- Carries every unit of a bench mains-and-air controller and guards live parts; indoors, 3,000 a year.
- Datum: centre of underside; x right, y back, z up, mm.
- End caps: grooves 1.6 wide, bottoms at x±116.3, round a 150×52 outline; screws 2.9: floor (±106,-65), rear (±106,14.5), (±106,37.5).
- Top open behind y-50 for a sliding lid, M3 clinch nuts at rear (±80,44.5); a rail laps 10 under the edge ahead.
- Front (x,z): rockers 11×27.5 (-91.5,24), (-69,24); M7 timer (-44,26), tab 7.8 left, 16 knob turning 300°; M30 (8.5,23); M12, 11 over right-hand flat, (37.5,33); M14 (37.5,11.5); gauge 39 (80.5,26).
- Rear: inlet 27.5×32 (-76,22), screws ±20; M6 (-42,28); window 14×12 (-10,28), M3 clinch standoffs ±13; M14 (22.5,31), (91,11.5); valve (61,28), screws ±7.
- Floor (x,y): transformer (-66,-5), M3 clinch nuts ±30; boards 52×50 (-10,41), 38×52 (84.5,-1), M3 clinch standoffs 4 inside edges; M4 clinch stud for earth (-54,50); cable ties; cooling air.
- Load: 30 N on M14 fittings at z11.5.

One folded sheet can hold all these units in line and be earthed at a single stud. I use 1 mm DC01, turret punched, folded on a brake and powder coated, with the earth points left bare. The punch also forms what a laser cannot: four raised bridges for cable ties and two seats, 0.3 mm high, that meet the caps.

The section runs from a 25 mm top strip down the front, along the floor and up the rear. Both ends stay open, so long units can enter sideways. The sheet is 232 mm wide, which puts its edges 0.3 mm short of the groove bottoms, with 0.3 mm of play on each face. The rear wall stops 2.5 mm below the top to clear the lid's bend.

Round openings for threaded necks are 0.3 to 0.5 mm over size. Cap screw holes are 3.6 mm, because they lie beyond a bend and take up its error. Five floor slots let in cooling air.

The part in build123d (millimetres):

```python
"""Chassis. z = 0 is the bench under the 5 mm feet, so heights here are 5 mm more than the brief's."""

from math import cos, radians, sin
from build123d import *

WIDTH = 238
SHEET = 1
BEND_R = 1
FOOT_H = 5
CASE_D, CASE_H = 150, 52
FRONT, REAR = -CASE_D / 2, CASE_D / 2
FLOOR, MIDDLE, TOP = FOOT_H + SHEET, FOOT_H + CASE_H / 2, FOOT_H + CASE_H
STRIP, SEAM = 25, 0.5
REAR_TOP = TOP - SHEET - BEND_R - SEAM
CAP_T = 4.5
CAP_X = WIDTH / 2 - CAP_T
GROOVE_DEPTH, GROOVE_PLAY = 1.8, 0.3  # takes the edges of chassis and lid
CASE_W = 2 * (CAP_X + GROOVE_DEPTH - GROOVE_PLAY)
LUG_AXIS = 8.5
FLOOR_LUG_Y, REAR_LUG_PITCH, SEAT_BOSS_D = -65, 23, 8
CAP_FLOOR_SCREWS = [(s * (CAP_X - LUG_AXIS), FLOOR_LUG_Y) for s in (-1, 1)]
CAP_REAR_SCREWS = [(s * (CAP_X - LUG_AXIS), MIDDLE + i * REAR_LUG_PITCH / 2) for s in (-1, 1) for i in (-1, 1)]
POWER_AT, MODE_AT, TIMER_AT = (-91.5, 29), (-69, 29), (-44, MIDDLE)
REGULATOR_AT, VACUUM_AT, OUTLET_AT, GAUGE_AT = (8.5, 28), (37.5, 38), (37.5, 16.5), (80.5, MIDDLE)
MAINS_AT, JACK_AT, RANGE_AT = (-76, 27), (-42, 33), (-10, 33)
EXHAUST_AT, VALVE_AT, INLET_AT = (22.5, 36), (61, 33), (91, 16.5)
MAINS_PITCH, RANGE_PITCH, VALVE_PITCH = 40, 26, 14
MAINS_SCREWS = [(MAINS_AT[0] + s * MAINS_PITCH / 2, MAINS_AT[1]) for s in (-1, 1)]
RANGE_SCREWS = [(RANGE_AT[0] + s * RANGE_PITCH / 2, RANGE_AT[1]) for s in (-1, 1)]
VALVE_SCREWS = [(VALVE_AT[0] + s * VALVE_PITCH / 2, VALVE_AT[1]) for s in (-1, 1)]
LID_SCREWS = [(-80, 49.5), (80, 49.5)]
TIMER_TURN, TICKS, TICK_R, TICK, TICK_DEPTH = 300, 11, 11.5, (2, 0.6), 0.2
TRANSFORMER_AT, TRANSFORMER_PITCH, EARTH_AT = (-66, -5), 60, (-54, 50)
TRANSFORMER_SCREWS = [(TRANSFORMER_AT[0] + s * TRANSFORMER_PITCH / 2, TRANSFORMER_AT[1]) for s in (-1, 1)]
BOARD_EDGE = 4
STANDOFF_D = 4.2  # hole for M3 clinch standoffs and clinch nuts
TIMER_BOARD, TIMER_BOARD_AT = (52, 50), (-10, 41)
SUPPLY_BOARD, SUPPLY_BOARD_AT = (38, 52), (84.5, -1)
BRIDGE_L, BRIDGE_W, BRIDGE_H = 14, 4, 2.5  # for cable ties
BRIDGES = {"mains": (-98, 14, 90), "panel": (-26, -18, 90), "left": (-12, 9, 0), "right": (40, 9, 0)}  # x, y, angle
VENT, VENTS = (20, 3), [(38, y) for y in range(-28, -3, 6)]  # for cooling
M3_COARSE = 3.6
ROCKER_CUT = (11, 27.5)
MAINS_CUT = (27.5, 32)
POT_BUSH = 7
POT_TAB = 7.8
POT_SLOT = (1.3, 2.8)
JACK_NECK = 6
RANGE_WINDOW = (14, 12)
BONNET_D = 30
BULKHEAD_D = 14
GAUGE_D = 39
NECK_D = 12
NECK_FLAT = 11
UP, DOWN = (Align.CENTER, Align.CENTER, Align.MIN), (Align.CENTER, Align.CENTER, Align.MAX)


def board_holes(size, at=(0, 0)):
    return [(at[0] + i * (size[0] / 2 - BOARD_EDGE), at[1] + j * (size[1] / 2 - BOARD_EDGE)) for i in (-1, 1) for j in (-1, 1)]


STANDOFFS = board_holes(TIMER_BOARD, TIMER_BOARD_AT) + board_holes(SUPPLY_BOARD, SUPPLY_BOARD_AT)
FLOOR_HOLES = [(EARTH_AT, 4), *[(p, STANDOFF_D) for p in STANDOFFS + TRANSFORMER_SCREWS], *[(p, M3_COARSE) for p in CAP_FLOOR_SCREWS]]
FRONT_HOLES = [(TIMER_AT, POT_BUSH + 0.3), (REGULATOR_AT, BONNET_D + 0.5), (OUTLET_AT, BULKHEAD_D + 0.3), (GAUGE_AT, GAUGE_D + 1)]
REAR_HOLES = [(JACK_AT, JACK_NECK + 0.3), *[(p, BULKHEAD_D + 0.3) for p in (INLET_AT, EXHAUST_AT)],
              *[(p, STANDOFF_D) for p in RANGE_SCREWS + LID_SCREWS], *[(p, M3_COARSE) for p in MAINS_SCREWS + VALVE_SCREWS + CAP_REAR_SCREWS]]
FRONT_WINDOWS = [(POWER_AT, ROCKER_CUT), (MODE_AT, ROCKER_CUT), ((TIMER_AT[0] - POT_TAB, TIMER_AT[1]), POT_SLOT)]
REAR_WINDOWS = [(MAINS_AT, MAINS_CUT), (RANGE_AT, RANGE_WINDOW)]
NECK_HOLE = (NECK_D + 0.3, NECK_FLAT + 0.3)
TICK_ANGLES = [90 - TIMER_TURN / 2 + i * TIMER_TURN / (TICKS - 1) for i in range(TICKS)]
TICK_PLACES = [((TIMER_AT[0] + TICK_R * cos(radians(a)), TIMER_AT[1] + TICK_R * sin(radians(a))), a) for a in TICK_ANGLES]


def folded(*corners, t=SHEET):
    """Section of a bent sheet, from the corners of its middle line; the inside radius is one thickness."""
    with BuildSketch(mode=Mode.PRIVATE) as section:
        with BuildLine():
            FilletPolyline(*corners, radius=1.5 * t)
        trace(line_width=t)
    return section.sketch


def d_shape(d, over_flat):
    """A circle with a flat toward +y."""
    with BuildSketch(mode=Mode.PRIVATE) as shape:
        Circle(d / 2)
        with Locations((0, over_flat)):
            Rectangle(2 * d, d, mode=Mode.SUBTRACT)
    return shape.sketch


half = SHEET / 2
with BuildPart() as chassis:
    with BuildSketch(Plane.YZ):
        add(folded((FRONT + STRIP, TOP - half), (FRONT + half, TOP - half), (FRONT + half, FLOOR - half),
                   (REAR - half, FLOOR - half), (REAR - half, REAR_TOP)))
    extrude(amount=CASE_W / 2, both=True)
    for z, mode in ((FLOOR, Mode.ADD), (FOOT_H, Mode.SUBTRACT)):  # embossed seats for the caps' lugs
        with Locations((0, 0, z)), Locations(*CAP_FLOOR_SCREWS):
            Cone(SEAT_BOSS_D / 2 + GROOVE_PLAY, SEAT_BOSS_D / 2, GROOVE_PLAY, align=UP, mode=mode)
    front_face, rear_inside = Plane.XZ.offset(-FRONT), Plane.XZ.offset(SHEET - REAR)
    for face, holes, windows in ((front_face, FRONT_HOLES, FRONT_WINDOWS), (rear_inside, REAR_HOLES, REAR_WINDOWS),
                                 (Plane.XY.offset(FLOOR), FLOOR_HOLES, [])):
        with BuildSketch(face):
            for at, d in holes:
                with Locations(at):
                    Circle(d / 2)
            for at, size in windows:
                with Locations(at):
                    Rectangle(*size)
        extrude(amount=SHEET, both=True, mode=Mode.SUBTRACT)
    with BuildSketch(Plane.XY.offset(FLOOR)), Locations(*VENTS):
        SlotOverall(*VENT)
    extrude(amount=-SHEET, mode=Mode.SUBTRACT)
    with BuildSketch(front_face), Locations(Location(VACUUM_AT, -90)):
        add(d_shape(*NECK_HOLE))
    extrude(amount=-SHEET, mode=Mode.SUBTRACT)
    with BuildSketch(front_face), Locations(*[Location(*place) for place in TICK_PLACES]):  # the timer's scale
        Rectangle(*TICK)
    extrude(amount=-TICK_DEPTH, mode=Mode.SUBTRACT)
    for x, y, angle in BRIDGES.values():
        place, end = Location((x, y, FLOOR), angle), BRIDGE_L / 2
        arch = [(-end, 0), (BRIDGE_H - end, BRIDGE_H), (end - BRIDGE_H, BRIDGE_H), (end, 0)]
        with Locations(place):
            Box(BRIDGE_L, BRIDGE_W, SHEET, align=DOWN, mode=Mode.SUBTRACT)
        with BuildSketch(Plane(place * Rot(90, 0, 0))):
            Polygon(*[(u, v - SHEET) for u, v in arch], *arch[::-1], align=None)
        extrude(amount=BRIDGE_W / 2, both=True)

result = chassis.part
```
